- Hides and seals the gap between a robot's foot and the counter it is let into.
- Datum: the robot's vertical axis.
- The recess is Ø168. The trim may reach Ø220.
- A fixed collar and a rubber ring, both Ø118, rise through the middle. The arm above them is wider and can't be taken off to fit the trim.
- An earth post of Ø12 stands 67.5 mm from the axis, at 180°.
- The counter has M4 threads on Ø182, at 10°, 90° and 170° and mirrored on the other side.
- A foam mat underneath must be pressed from 2 to 1.4 mm all round.
- Coffee spills and daily wiping; no other load.
- 500 robots a year.

The trim has to go round a standing arm, so it is a ring in two halves with a 0.6 mm seam. A flat half has no handed features: turned over, the same piece makes the other side.

It is laser cut from 3 mm 5052-H32, deburred and anodised. The flat outline needs no other form.

- **Outside:** Ø200, so the ring bears on 16 mm of counter beyond the recess.
- **Bore:** Ø122, which leaves 2 mm round the collar and the rubber ring.
- **Earth post:** half of a Ø15 notch in each piece, 1.5 mm clear of the post. The notch breaks 1 mm through the edge of the bore. Left plain, that would give each half a sharp point of about 32°, which can scratch a hand or catch a cloth, so the point is rounded to R1 in the outline.
- **Screws:** three Ø4.5 holes. The outer two lie about 16 mm from the seam and hold the ends down, where the foam would otherwise lift them.

CAD program (CadQuery, mm):

```python
"""Table plate. Half of the trim ring that hides the foot's flange and bolts; the other half is the same, turned over."""

import math

import cadquery as cq

PLATE_D, PLATE_H, PLATE_PCD, PLATE_ANGLES, PLATE_SEAM = 200, 3, 182, (10, 90, 170), 0.6
FOOT_COLLAR = 118
EARTH_R = 67.5
EARTH_D = 12
CLEARANCE = {2.5: 2.9, 3: 3.4, 4: 4.5, 5: 5.5, 6: 6.6, 8: 9}


def circle_of(pcd, angles):
    """Places on a bolt circle."""
    return [(pcd / 2 * math.cos(math.radians(a)), pcd / 2 * math.sin(math.radians(a))) for a in angles]


PLATE_BORE = FOOT_COLLAR + 4
PLATE_NOTCH = EARTH_D + 3
POINT_R = 1  # rounds the sharp point where the notch breaks into the bore

outline = (
    cq.Sketch()
    .circle(PLATE_D / 2)
    .circle(PLATE_BORE / 2, mode="s")
    .push([(-EARTH_R, 0)])
    .circle(PLATE_NOTCH / 2, mode="s")
    .reset()
    .push([(0, PLATE_SEAM / 2 - PLATE_D)])
    .rect(2 * PLATE_D, 2 * PLATE_D, mode="s")
    .reset()
    .vertices(">Y")
    .fillet(POINT_R)  # the only corner that doesn't lie on the seam
    .reset()
)

plate = (
    cq.Workplane("XY")
    .placeSketch(outline)
    .extrude(PLATE_H)
    .faces(">Z")
    .workplane(origin=(0, 0, 0))
    .pushPoints(circle_of(PLATE_PCD, PLATE_ANGLES))
    .hole(CLEARANCE[4])
)

result = plate
```
